This block joins an air cylinder to the floor of a vacuum chamber. Datum: the cylinder's top face, z = 0, on the rod's axis. The cylinder is 142 mm square, with four M12 bolts on a 114 mm square reaching 18 mm in, and two 5 mm dowels. The chamber face lies at 45 degrees and crosses the axis at z = 136.5. It has four M8 screws on 117 x 123 mm, two 6.35 mm pins 127 apart and a racetrack O-ring of 3.53 mm cord. A shaft guide seats at z = 101.5 on an O-ring, with a 29 mm spigot and six M4 screws from below on a 36 mm circle, and a 4 mm dowel on the same circle midway between two of them. Above it a 62.5 mm tube descends to z = 104. Below it a 51 mm washer rises to z = 85, and the nut and bent tabs on it, 27.7 mm across, to z = 93.4. Fitters need spanner access there, with the air locked off and both ends of the cylinder bled before a hand goes in. Tapped holes are needed too: four M4 in the rear for an air elbow, a plug socket and a lead clip, two M3 in front for cable ties, and one M8 in each side and in the sloping face. Load is 8,100 N along the axis. Keep it light. 400 a year, with no money for casting tools.

One solid block avoids both casting tools and vacuum seams, so it is milled from a mitred 6061-T6 billet. Steel would weigh nearly three times as much.

Windows 92 mm wide on both sides and the rear open up the coupling. The two rear posts left are 25 mm square. Around its M12 hole a post keeps about 510 mm², and a quarter of the load makes 4 MPa. The front roof of the side windows runs parallel to the chamber face and leaves a flange 21.5 mm thick.

A 95 mm pocket, open through the sloping face, takes the moving tube. Its floor is at z = 102, 2 mm below the tube. A shallow spot face at 101.5 gives the guide's O-ring a clean seat. From below, a 53 mm counterbore clears the washer by 1 mm and leaves a 7 mm plate for the screws. The nut and tabs stop 1.1 mm short of that plate. The screws' 7 mm heads hang 4 mm below it, to z = 90.5, but leave a 29 mm circle between them, so the nut's corners pass with 0.6 mm all round.

The flange groove is 2.75 mm deep, a 22% squeeze. One pin hole is round and the other a slot, so the pins can't bind.

The model, in FreeCAD:

```python
"""Housing."""

import FreeCAD as App
import Part
from FreeCAD import Vector
from math import cos, pi, radians, sin

SMALL_LEAD_IN = 0.3
SLIP = 0.04  # play of a dowel in its hole
BODY_W = 142
TUBE_L = 180
HALF_W = BODY_W / 2
BOLT_PITCH = 114
BOLT_D = 12
BOLT_XY = [(sx * BOLT_PITCH / 2, sy * BOLT_PITCH / 2) for sx, sy in ((1, 1), (-1, 1), (-1, -1), (1, -1))]
DOWEL_D = 5
DOWEL_DEPTH = 7
DOWEL_XY = [(-44, -62), (44, -62)]
SLOPE = 45
LOW_FACE_H, FLANGE_Z, EDGE_CHAMFER = 58.5, 136.5, 1
PAD_H = (FLANGE_Z - LOW_FACE_H - HALF_W) * cos(radians(SLOPE))
PAD_LOW, PAD_HIGH, PAD_R = -98.5, 89, 12
FLANGE_T = 21.5
WINDOW_HALF, WINDOW_FLOOR, WINDOW_ROOF, WINDOW_R, WINDOW_CHAMFER = 46, 9, 92, 9.5, 0.5
REAR_WINDOW_DEPTH, REAR_WINDOW_R = 36, 10
FLOOR_HOLE_D = 90
POCKET_R, POCKET_Y, POCKET_FLOOR, POCKET_FILLET = 47.5, 4.5, 102, 4
SPOT_FACE_D, SPOT_FACE_DEPTH = 50, 0.5  # seat of the guide's O-ring, Ra 0.8 with a circular lay
SPOT_FACE_Z = POCKET_FLOOR - SPOT_FACE_DEPTH
ROOF_CBORE_D, ROOF_CBORE_Z = 53, 94.5
GUIDE_BORE_D = 29
GUIDE_PIN_D = 4
GUIDE_PIN_ANGLE = 30
GUIDE_PIN_PLAY = 0.03
GUIDE_SCREW_R = 18
GUIDE_SCREWS = 6
M4_CLEAR = 4.5
SEAL_STRAIGHT = 58
SEAL_S = -1
SEAL_GROOVE_R, SEAL_GROOVE_W, SEAL_GROOVE_DEPTH = 52.9, 4.4, 2.75  # the ring is stretched onto the inner wall
CHANNEL_W, CHANNEL_DEPTH = 3, 0.5  # helium leak check
MOUNT_HOLE_D, MOUNT_X, MOUNT_S = 9, 58.5, (-60.5, 62.5)
MOUNT_CBORE_D = 15  # seats for the upper bolt heads
LOCATOR_D, LOCATOR_X, LOCATOR_S, LOCATOR_DEPTH, LOCATOR_PLAY = 6.35, 63.5, -12.5, 8, 1.6
FLANGE_TAP_S, FLANGE_TAP_DEPTH = -55.5, 10
EYE_Y, EYE_Z, EYE_DEPTH, M8_MOUTH_D = -52, 38.5, 18, 9.6
BOLT_TAP_DEPTH = 25
TIE_X, TIE_Z, TIE_TAP_DEPTH = 53.5, 24.5, 7.5
REAR_TAP_DEPTH = 11
FLANGE = App.Placement(Vector(0, 0, FLANGE_Z), App.Rotation(Vector(1, 0, 0), SLOPE))
FITTING_D = 20.6
UNION_AT = (-51, HALF_W + FITTING_D / 2, TUBE_L + 108)
UNION_EYE_X = 16
PLUG_X = 46
PLUG_Z = 118
PLUG_SCREW_PITCH = 38
CLIP_Z = 60
UP = Vector(0, 0, 1)
DOWN = Vector(0, 0, -1)


def edges_along(shape, direction):
    """Edges of a flat-sided shape that are parallel to direction."""
    return [e for e in shape.Edges if abs(e.tangentAt(e.FirstParameter).dot(direction)) > 0.999]


def slot(start, end, radius):
    """Horizontal face of a slot whose ends are centred on start and end."""
    along = (end - start).normalize() * radius
    side = Vector(-along.y, along.x, 0)
    outline = [
        Part.LineSegment(start - side, end - side),
        Part.Arc(end - side, end + along, end + side),
        Part.LineSegment(end + side, start + side),
        Part.Arc(start + side, start - along, start - side),
    ]
    return Part.Face(Part.Wire([curve.toShape() for curve in outline]))


def countersunk(radius, mouth_radius, depth, origin, direction):
    """A hole from origin along direction, with a 90 degree countersink."""
    hole = Part.makeCylinder(radius, depth, origin, direction)
    return hole.fuse(Part.makeCone(mouth_radius, radius, mouth_radius - radius, origin, direction))


def window_outline():
    """Corners (y, z) of the side windows; the front of their roof is the underside of the flange."""
    under = FLANGE_Z - FLANGE_T / cos(radians(SLOPE))
    return [(-WINDOW_HALF, WINDOW_FLOOR), (WINDOW_HALF, WINDOW_FLOOR), (WINDOW_HALF, WINDOW_ROOF), (WINDOW_ROOF - under, WINDOW_ROOF), (-WINDOW_HALF, under - WINDOW_HALF)]


def side_prism(corners):
    """Prism across the whole width of the body, from its corners (y, z)."""
    points = [Vector(-HALF_W, y, z) for y, z in corners]
    return Part.Face(Part.makePolygon(points + points[:1])).extrude(Vector(BODY_W, 0, 0))


GUIDE_SCREW_XY = [(GUIDE_SCREW_R * cos(2 * pi * k / GUIDE_SCREWS), GUIDE_SCREW_R * sin(2 * pi * k / GUIDE_SCREWS)) for k in range(GUIDE_SCREWS)]
GUIDE_PIN_XY = (GUIDE_SCREW_R * cos(radians(GUIDE_PIN_ANGLE)), GUIDE_SCREW_R * sin(radians(GUIDE_PIN_ANGLE)))
UNION_SCREW_XZ = (UNION_AT[0] + UNION_EYE_X, UNION_AT[2] - TUBE_L)
PLUG_SCREW_XZ = [(PLUG_X + way * PLUG_SCREW_PITCH / 2, PLUG_Z) for way in (-1, 1)]
CLIP_SCREW_XZ = (PLUG_SCREW_XZ[1][0], CLIP_Z)
REAR_TAP_XZ = [UNION_SCREW_XZ, *PLUG_SCREW_XZ, CLIP_SCREW_XZ]

# Wedge
housing = side_prism([(-HALF_W, 0), (HALF_W, 0), (HALF_W, FLANGE_Z + HALF_W), (-HALF_W, FLANGE_Z - HALF_W)])
housing = housing.makeChamfer(EDGE_CHAMFER, edges_along(housing, UP))

# Flange pad: a shallow step at the low end, cut right through at the high end
pad = Part.makeBox(BODY_W, PAD_HIGH - PAD_LOW, BODY_W, Vector(-HALF_W, PAD_LOW, -BODY_W))
pad = pad.makeFillet(PAD_R, edges_along(pad, UP))
for end, depth in ((-1, PAD_H), (1, BODY_W)):
    around = Part.makeBox(2 * BODY_W, BODY_W, depth, Vector(-BODY_W, end * HALF_W - HALF_W, -depth)).cut(pad)
    housing = housing.cut(around.transformed(FLANGE.toMatrix())).removeSplitter()

# Floor opening and windows
housing = housing.cut(Part.makeCylinder(FLOOR_HOLE_D / 2, WINDOW_ROOF / 3))
side_window = side_prism(window_outline())
side_window = side_window.makeFillet(WINDOW_R, edges_along(side_window, Vector(1, 0, 0)))
housing = housing.cut(side_window)
rear_window = Part.makeBox(2 * WINDOW_HALF, REAR_WINDOW_DEPTH, WINDOW_ROOF - WINDOW_FLOOR, Vector(-WINDOW_HALF, HALF_W - REAR_WINDOW_DEPTH, WINDOW_FLOOR))
rear_window = rear_window.makeFillet(REAR_WINDOW_R, edges_along(rear_window, Vector(0, 1, 0)))
housing = housing.cut(rear_window).removeSplitter()
window_edges = []
for edge in housing.Edges:
    c = edge.CenterOfMass
    on_side = abs(abs(c.x) - HALF_W) < 1e-4 and abs(c.y) < WINDOW_HALF + 1
    on_rear = abs(c.y - HALF_W) < 1e-4 and abs(c.x) < WINDOW_HALF + 1
    if (on_side or on_rear) and WINDOW_FLOOR - 1 < c.z < WINDOW_ROOF + 1:
        window_edges.append(edge)
housing = housing.makeChamfer(WINDOW_CHAMFER, window_edges)

# Pocket for the moving tube, open toward the low end
pocket = slot(Vector(0, POCKET_Y - BODY_W, POCKET_FLOOR), Vector(0, POCKET_Y, POCKET_FLOOR), POCKET_R).extrude(Vector(0, 0, BODY_W))
pocket = pocket.makeFillet(POCKET_FILLET, [e for e in pocket.Edges if abs(e.CenterOfMass.z - POCKET_FLOOR) < 1e-4])
housing = housing.cut(pocket)

# Seat of the shaft guide
housing = housing.cut(Part.makeCylinder(ROOF_CBORE_D / 2, ROOF_CBORE_D / 2, Vector(0, 0, ROOF_CBORE_Z), DOWN))
housing = housing.cut(Part.makeCylinder(SPOT_FACE_D / 2, SPOT_FACE_DEPTH, Vector(0, 0, SPOT_FACE_Z), UP))
guide_depth = SPOT_FACE_Z - WINDOW_ROOF
guide_holes = [countersunk(GUIDE_BORE_D / 2, GUIDE_BORE_D / 2 + SMALL_LEAD_IN, guide_depth, Vector(0, 0, SPOT_FACE_Z), DOWN)]
for x, y in GUIDE_SCREW_XY:
    guide_holes.append(Part.makeCylinder(M4_CLEAR / 2, guide_depth, Vector(x, y, SPOT_FACE_Z), DOWN))
guide_holes.append(countersunk((GUIDE_PIN_D + GUIDE_PIN_PLAY) / 2, GUIDE_PIN_D / 2 + SMALL_LEAD_IN, guide_depth, Vector(*GUIDE_PIN_XY, SPOT_FACE_Z), DOWN))
housing = housing.cut(guide_holes)

# Seal groove, leak-check channel and flange holes
seal_ends = [Vector(0, SEAL_S + way * SEAL_STRAIGHT / 2, -SEAL_GROOVE_DEPTH) for way in (-1, 1)]
groove_outer, groove_inner = [slot(*seal_ends, r).extrude(Vector(0, 0, SEAL_GROOVE_DEPTH)) for r in (SEAL_GROOVE_R + SEAL_GROOVE_W, SEAL_GROOVE_R)]
flange_cuts = [groove_outer.cut(groove_inner)]
flange_cuts.append(Part.makeCylinder(LOCATOR_D / 2, LOCATOR_DEPTH, Vector(-LOCATOR_X, LOCATOR_S, 0), DOWN))
locator_ends = [Vector(LOCATOR_X + way * LOCATOR_PLAY / 2, LOCATOR_S, -LOCATOR_DEPTH) for way in (-1, 1)]
flange_cuts.append(slot(*locator_ends, LOCATOR_D / 2).extrude(Vector(0, 0, LOCATOR_DEPTH)))
flange_cuts.append(Part.makeBox(2 * BODY_W, CHANNEL_W, CHANNEL_DEPTH, Vector(-BODY_W, SEAL_S - CHANNEL_W / 2, -CHANNEL_DEPTH)))
for x in (-MOUNT_X, MOUNT_X):
    for s in MOUNT_S:
        flange_cuts.append(Part.makeCylinder(MOUNT_HOLE_D / 2, FLANGE_T + 1, Vector(x, s, 0), DOWN))
    flange_cuts.append(Part.makeCylinder(MOUNT_CBORE_D / 2, 2 * FLANGE_T, Vector(x, MOUNT_S[1], -FLANGE_T), DOWN))
flange_cuts.append(countersunk(8 / 2, M8_MOUTH_D / 2, FLANGE_TAP_DEPTH, Vector(0, FLANGE_TAP_S, 0), DOWN))
for tool in flange_cuts:
    housing = housing.cut(tool.transformed(FLANGE.toMatrix()))

# Tapped holes and dowel holes
holes = []
for side in (-1, 1):
    holes.append(countersunk(8 / 2, M8_MOUTH_D / 2, EYE_DEPTH, Vector(side * HALF_W, EYE_Y, EYE_Z), Vector(-side, 0, 0)))
for x, y in BOLT_XY:
    holes.append(Part.makeCylinder(BOLT_D / 2, BOLT_TAP_DEPTH, Vector(x, y, 0), UP))
for x, y in DOWEL_XY:
    holes.append(countersunk((DOWEL_D + SLIP) / 2, DOWEL_D / 2 + 0.3, DOWEL_DEPTH, Vector(x, y, 0), UP))
for x in (-TIE_X, TIE_X):
    holes.append(Part.makeCylinder(3 / 2, TIE_TAP_DEPTH, Vector(x, -HALF_W, TIE_Z), Vector(0, 1, 0)))
for x, z in REAR_TAP_XZ:
    holes.append(Part.makeCylinder(4 / 2, REAR_TAP_DEPTH, Vector(x, HALF_W, z), Vector(0, -1, 0)))
housing = housing.cut(holes)

result = housing.removeSplitter()
Part.show(result)
```
